The electronics of a small underwater robot slide into a sealed tube as one unit. This part carries them. x runs astern from its front end; its underside lies 7 mm below the tube's axis.

- Tube bore: 69 mm nominal, 68 mm at the narrowest.
- End supports: M3 threads at x = 5 and 325, y = ±17.
- On top, on M3 standoffs, boards (middle; length × width): x = 46, 40 × 36; x = 149, 92 × 50; x = 274, 80 × 56 mm.
- Underneath: a board at x = 269, 56 × 40 mm, and a battery at x = 164, 70 × 38 × 20 mm, held by two 3.6 mm cable ties 36 mm apart.
- Board holes lie 4 mm in from the edges.
- Leads must cross from below to above near x = 84, 214 and 320.
- The battery weighs 105 g, the boards and their fittings about 70 g.
- It must insulate. Five a year.

Everything attaches to a plane, so a flat plate is enough. Acetal sheet insulates, and one flat cut makes outline, holes and openings without tooling.

The plate is 330 × 66.4 × 3 mm. At 7 mm below the axis the narrowest bore is 2 × √(34² − 7²) = 66.5 mm wide, so it just slides in.

Held only at its ends, with about 260 g spread over 320 mm, it would sag some 2.6 mm. In a 69 mm bore its edges touch the wall after about 2.4 mm, so the tube then helps to carry it. That saves ribs or a thicker plate.

Four notches in the edges, 4.6 mm wide and 5 mm deep, keep the battery's ties in place. Two openings of 20 × 32 mm and one of 12 × 18 mm pass the leads, with rounded corners. Their rims are drawn sharp and could chafe the insulation: break them by 0.5 mm on both faces after cutting. All screw holes are 3.4 mm, for M3 with some play.

The model, in CadQuery:

```python
"""Tray. The origin is the middle of its underside, 165 mm astern of its front end; x points astern and z up.
The places of boards, battery and openings are listed from the robot's nose tip, 106 mm ahead of the tray's front end."""

import cadquery as cq

NOSE_L, FRONT_L = 50, 424
FRONT_END = NOSE_L + FRONT_L
M3_CLEAR = 3.4
FLOOR = 15
POST_L = 20
DISC_T = 3
LEDGE_L = 10
LEDGE_Y = 17
TRAY_L, TRAY_W, TRAY_T = 330, 66.4, 3  # its edges bear on the 69 mm bore once it has sagged 2.4 mm
DISC_X = FLOOR + POST_L  # from the outer face of the tube's rear end plug to the back of the rear support
TRAY_END = FRONT_END - DISC_X - DISC_T
TRAY_X = TRAY_END - TRAY_L / 2
PCB_MARGIN = 4
BOARDS = {"power": (380, 80, 56), "controller": (255, 92, 50), "sensor": (152, 40, 36), "charger": (375, 56, 40)}  # middle along the hull, length, width
BATTERY_X = 270
STRAP_PITCH, NOTCH_W, NOTCH = 36, 4.6, 5  # the straps lie in notches of the tray's edges
WIRE_WAYS, WIRE_WAY = (190, 320), (20, 32)  # openings in the tray: places, length and width
CHARGE_WAY_X, CHARGE_WAY = 426, (12, 18)  # and one for the charger's lead


def board_holes(name):
    _, length, width = BOARDS[name]
    return [(x * (length / 2 - PCB_MARGIN), y * (width / 2 - PCB_MARGIN)) for x in (-1, 1) for y in (-1, 1)]


holes = [(x * (TRAY_L - LEDGE_L) / 2, y * LEDGE_Y) for x in (-1, 1) for y in (-1, 1)]
holes += [(BOARDS[name][0] - TRAY_X + x, y) for name in BOARDS for x, y in board_holes(name)]

wire_ways = (
    cq.Workplane("XY")
    .pushPoints([(x - TRAY_X, 0) for x in WIRE_WAYS])
    .rect(*WIRE_WAY)
    .extrude(TRAY_T)
    .edges("|Z")
    .fillet(3)
)
charge_way = (
    cq.Workplane("XY")
    .center(CHARGE_WAY_X - TRAY_X, 0)
    .rect(*CHARGE_WAY)
    .extrude(TRAY_T)
    .edges("|Z")
    .fillet(3)
)

tray = cq.Workplane("XY").rect(TRAY_L, TRAY_W).extrude(TRAY_T).edges("|Z").fillet(3)
tray = tray.cut(cq.Workplane("XY").pushPoints(holes).circle(M3_CLEAR / 2).extrude(TRAY_T))
tray = tray.cut(
    cq.Workplane("XY")
    .center(BATTERY_X - TRAY_X, 0)
    .rarray(STRAP_PITCH, TRAY_W, 2, 2)
    .rect(NOTCH_W, 2 * NOTCH)
    .extrude(TRAY_T)
)

result = tray.cut(wire_ways).cut(charge_way)
```
